- Body of a pneumatic two-jaw gripper, 17 mm thick (x) and 36 wide (y) at most; 800 a year, dry indoors.
- Datum: centre of base, z up.
- Jaws 7.5 thick turn on 2.94 mm pins at y ±12, z 38, reaching down to z 32.6.
- Piston on the z axis, z 7 to 18.27, 8 bar; O-ring 8×1.5 on 8.3 mm.
- Cap 10.9 mm, flanged 11.85 mm, from z 2; DIN 472 ring 12×1.
- Bush M8×0.5 from z 18.27; above it, O-ring 4×1.5 on a 3.96 mm rod.
- 5 mm tension spring from y −10.1, z 11.2 to y −4.6, z 37.6; an M3 screw with 2 mm shank catches its lower loop, which must be seen.
- M3 screws at y ±11, z 5.5; 3 mm dowels at y ±7.5, z 13; M4×0.5 switches at y −2.5, z 37.5 and y 4.5, z 34.8; M5 air fittings and fixing screw.

Cylinder, spring and jaws share one block, milled from 7075-T6 bar and hard anodised so that the seals and pins run on a hard surface. It measures 15 × 32 × 41 mm.

An 11 mm bore squeezes the piston's O-ring by 10% and leaves 2 mm of wall on the broad sides. At 8 bar that wall bears 0.8 × 5.5 / 2 = 2.2 MPa. The bore ends at z 15.9, where 0.7 mm is left to the spring's well. The well is 5.7 mm wide and leans 11.3° to follow the spring.

A 7.6 mm slot with its floor at z 31.5 clears the jaws and leaves 3.7 mm cheeks for the pivots. The anchor screw's seat continues past the well, so the screw is held at both ends. A 5.8 mm window shows the spring's loop, and a 6 mm bore from the base lets a tool hold it.

Slanted 1.1 mm drillings join the air ports to the two ends of the cylinder.

The part in build123d (millimetres):

```python
"""Housing."""

import math
from build123d import *

M3 = 3
M5 = 5
M5_CORE = 4.2
M4, M8, FINE_PITCH = 4, 8, 0.5
M8_CORE = M8 - FINE_PITCH
M5_SINK = 5.3
DRILL_POINT = 140
EDGE = 0.3  # edge break
LEAD = 0.2  # lead-in of the small holes
SEAL_LEAD = 30  # angle of the cones that O-rings pass
BODY_T, BODY_W, BODY_H = 15, 32, 41
BEVEL = 2
SLOT_W, SLOT_FLOOR = 7.6, 31.5
PIVOT_D, PIVOT_Y, PIVOT_Z = 3, 12, 38
MOUNT_D, MOUNT_Y, MOUNT_Z = 3.2, 11, 5.5  # the gripper is bolted down here: ISO 273 fine clearance for M3
DOWEL_D, DOWEL_Y, DOWEL_Z = 3, 7.5, 13  # H7 for ISO 8734 dowels, in the right face
DOWEL_DEPTH, DOWEL_DRILL, DOWEL_DRILL_DEPTH = 3, 2.85, 3.6
SIDE_THREAD_Z = 24.3  # M5 fixing thread for a bracket
SIDE_THREAD_DEPTH, SIDE_DRILL_DEPTH = 5, 6.2  # the thread ends in solid metal and stops a screw short of the spring
WINDOW_D, WINDOW_Z, WINDOW_SINK = 5.8, 14, 6.5  # lays the spring's lower loop open to view
WINDOW_DEPTH = 5
ACCESS_D, ACCESS_Y, ACCESS_DEPTH = 6, -11.5, 15  # from the base, for the tool that holds that loop square
ANCHOR_Y, ANCHOR_Z = -10.1, 11.2  # the spring's anchor screw
ANCHOR_TAP_DEPTH = 5.5
ANCHOR_SEAT_D, ANCHOR_DEPTH = 2.05, 11.8  # carries the screw's far end, which stops on the flat floor
WELL_D, WELL_LEAN, WELL_RUNOUT = 5.7, 11.3, 2.6  # the spring's well, ending under the anchor
PORT_ZS = (10.5, 20.5)  # M5 air ports to ISO 16030: opening, closing
PORT_THREAD, PORT_DEPTH = 5.5, 7.5
ORIFICE_D, ORIFICE_DROP, ORIFICE_L = 1.1, 1.5, 5.2  # from each port to its chamber, clear of the seals; starts under the port's axis
ORIFICE_SLANT = 90 - DRILL_POINT / 2  # downward, square to the cone of the port's floor
SWITCH_YS, SWITCH_ZS = (-2.5, 4.5), (37.5, 34.8)  # jaws open, jaws closed; beside the way of the jaw's pin that holds the spring's upper end, so that the cheek shuts that pin in
BORE_D, BORE_ROOF, BORE_LEAD = 11, 15.9, 0.5  # honed to Ra 0.3 after anodising; ends below the spring's way
MOUTH_D, MOUTH_DEPTH = 12, 3.6
RING_GROOVE_D, RING_GROOVE_Z, RING_GROOVE_W = 12.5, 1, 1.1  # DIN 472 for a 12 bore
GLAND_THREAD_Z, GLAND_CONE_Z = 22, 22.8  # M8 x 0.5 for the bush, then the cone that seats it and leads the seal in
GLAND_D, GLAND_ROOF = 6.65, 26.1  # squeezes the rod seal 10%
ROD_HOLE_D = 4.5
FLARE_D, FLARE_Y, FLARE_DEPTH = 5, 0.6, 4  # lets the rod go in leaning like the well, past the near jaw


def point_length(diameter):
    """Length of a drill's point."""
    return diameter / 2 / math.tan(math.radians(DRILL_POINT / 2))


def cone_length(wide, narrow):
    """Length of a seal's lead-in cone between two diameters."""
    return (wide - narrow) / 2 / math.tan(math.radians(SEAL_LEAD))


ORIFICE_Y = BODY_W / 2 - PORT_DEPTH - point_length(M5_CORE - 2 * ORIFICE_DROP)
ORIFICE_WAY = Vector(0, -1, 0).rotate(Axis.X, ORIFICE_SLANT)
WELL_WAY = Vector(0, 0, 1).rotate(Axis.X, -WELL_LEAN)
WELL_MOUTH_Y = ANCHOR_Y + (SLOT_FLOOR - ANCHOR_Z) * math.tan(math.radians(WELL_LEAN))
SWITCHES = list(zip(SWITCH_YS, SWITCH_ZS))
ANCHOR = Vector(0, ANCHOR_Y, ANCHOR_Z)
ON_BASE = (Align.CENTER, Align.CENTER, Align.MIN)


def blind_hole(diameter, depth):
    """A drilled hole with its point, at the current locations."""
    Hole(diameter / 2, depth)
    with Locations(Pos(0, 0, -depth) * Rot(180, 0, 0)):
        Cone(diameter / 2, 0, point_length(diameter), align=ON_BASE, mode=Mode.SUBTRACT)


def sunk_hole(diameter, depth, sink=None):
    """A hole with a 90 degree lead-in, at the current locations."""
    CounterSinkHole(diameter / 2, (sink or diameter + 2 * LEAD) / 2, depth, 90)


def pair(face, y, z):
    """Two places on a broad face, one each side of the middle."""
    return [Plane((face.origin.X, side * y, z), z_dir=face.z_dir) for side in (-1, 1)]


right, left = Plane.YZ.offset(BODY_T / 2), Plane.ZY.offset(BODY_T / 2)
near, far = Plane.XZ.offset(BODY_W / 2), Plane.ZX.offset(BODY_W / 2)
with BuildPart() as housing:
    with BuildSketch(Plane.YZ) as outline:
        Rectangle(BODY_W, BODY_H, align=(Align.CENTER, Align.MIN))
        chamfer(outline.vertices().group_by(Axis.Y)[-1], BEVEL)
        chamfer(outline.vertices().group_by(Axis.Y)[0], EDGE)
    extrude(amount=BODY_T / 2, both=True)
    chamfer(housing.faces().filter_by(Axis.X).edges(), EDGE)

    # Jaw slot, its edges broken along the top and on both narrow faces
    with Locations((0, 0, SLOT_FLOOR)):
        Box(SLOT_W, BODY_W, BODY_H, align=ON_BASE, mode=Mode.SUBTRACT)
    with BuildSketch(Plane.XZ):
        with Locations((0, BODY_H - EDGE)):
            Trapezoid(SLOT_W + 2 * EDGE, EDGE, 45, rotation=180, align=(Align.CENTER, Align.MAX))
    extrude(amount=BODY_W / 2, both=True, mode=Mode.SUBTRACT)
    for side in (-1, 1):
        with BuildSketch(Plane.XZ.offset(side * (BODY_W / 2 - EDGE))):
            with Locations((0, SLOT_FLOOR)):
                Rectangle(SLOT_W, BODY_H, align=(Align.CENTER, Align.MIN))
        with BuildSketch(Plane.XZ.offset(side * BODY_W / 2)):
            with Locations((0, SLOT_FLOOR - EDGE)):
                Rectangle(SLOT_W + 2 * EDGE, BODY_H, align=(Align.CENTER, Align.MIN))
        loft(mode=Mode.SUBTRACT)

    # Broad faces: pivots and mounting holes; dowel holes on the right; switch threads and the spring's anchor on the left
    for face in (right, left):
        with Locations(*pair(face, PIVOT_Y, PIVOT_Z)):
            sunk_hole(PIVOT_D, BODY_T / 2)
        with Locations(*pair(face, MOUNT_Y, MOUNT_Z)):
            sunk_hole(MOUNT_D, BODY_T / 2)
    with Locations(*pair(right, DOWEL_Y, DOWEL_Z)):
        blind_hole(DOWEL_DRILL, DOWEL_DRILL_DEPTH)
        sunk_hole(DOWEL_D, DOWEL_DEPTH)
    with Locations(*[Plane((-BODY_T / 2, y, z), z_dir=left.z_dir) for y, z in SWITCHES]):
        sunk_hole(M4, BODY_T / 2)
    with Locations(Plane((-BODY_T / 2, ANCHOR_Y, ANCHOR_Z), z_dir=left.z_dir)):
        Hole(ANCHOR_SEAT_D / 2, ANCHOR_DEPTH)
        sunk_hole(M3, ANCHOR_TAP_DEPTH)

    # Spring well, from the slot's floor down past the anchor, and the bore that meets it from the base
    well = (SLOT_FLOOR + 1 - ANCHOR_Z) / WELL_WAY.Z
    with Locations(Plane(ANCHOR + WELL_WAY * well, z_dir=WELL_WAY)):
        blind_hole(WELL_D, well + WELL_RUNOUT)
    with Locations(Pos(0, WELL_MOUTH_Y, SLOT_FLOOR) * Rot(180, 0, 0)):
        Cone(WELL_D / 2 + EDGE, 0, WELL_D / 2 + EDGE, align=ON_BASE, mode=Mode.SUBTRACT)
    with Locations(Pos(0, ACCESS_Y, 0) * Rot(180, 0, 0)):
        blind_hole(ACCESS_D, ACCESS_DEPTH)
        sunk_hole(ACCESS_D, ACCESS_DEPTH / 2, ACCESS_D + 2 * EDGE)

    # Near face: fixing thread and window
    with Locations(near * Pos(0, SIDE_THREAD_Z)):
        blind_hole(M5_CORE, SIDE_DRILL_DEPTH)
        sunk_hole(M5, SIDE_THREAD_DEPTH, M5_SINK)
    with Locations(near * Pos(0, WINDOW_Z)):
        blind_hole(WINDOW_D, WINDOW_DEPTH)
        sunk_hole(WINDOW_D, WINDOW_DEPTH / 2, WINDOW_SINK)

    # Far face: air ports and their orifices
    with Locations(*[far * Pos(z, 0) for z in PORT_ZS]):
        blind_hole(M5_CORE, PORT_DEPTH)
        sunk_hole(M5, PORT_THREAD, M5_SINK)
    with Locations(*[Plane((0, ORIFICE_Y, z - ORIFICE_DROP), z_dir=-ORIFICE_WAY) for z in PORT_ZS]):
        Hole(ORIFICE_D / 2, ORIFICE_L)

    # Cylinder: mouth, ring groove, bore, the bush's thread and cone, gland and rod hole
    lead = BORE_LEAD * math.tan(math.radians(SEAL_LEAD))
    with BuildSketch(Plane.XZ):
        Polygon((0, 0), (MOUTH_D / 2 + EDGE, 0), (MOUTH_D / 2, EDGE), (MOUTH_D / 2, MOUTH_DEPTH),
                (BORE_D / 2 + lead, MOUTH_DEPTH), (BORE_D / 2, MOUTH_DEPTH + BORE_LEAD), (BORE_D / 2, BORE_ROOF),
                (M8 / 2 + LEAD, BORE_ROOF), (M8 / 2, BORE_ROOF + LEAD), (M8 / 2, GLAND_THREAD_Z), (M8_CORE / 2, GLAND_THREAD_Z),
                (M8_CORE / 2, GLAND_CONE_Z), (GLAND_D / 2, GLAND_CONE_Z + cone_length(M8_CORE, GLAND_D)), (GLAND_D / 2, GLAND_ROOF),
                (ROD_HOLE_D / 2, GLAND_ROOF), (ROD_HOLE_D / 2, SLOT_FLOOR), (0, SLOT_FLOOR), align=None)
        with Locations((0, RING_GROOVE_Z)):
            Rectangle(RING_GROOVE_D / 2, RING_GROOVE_W, align=Align.MIN)
    revolve(axis=Axis.Z, mode=Mode.SUBTRACT)
    with Locations((0, FLARE_Y, SLOT_FLOOR)):
        sunk_hole(FLARE_D, FLARE_DEPTH)

result = housing.part
```
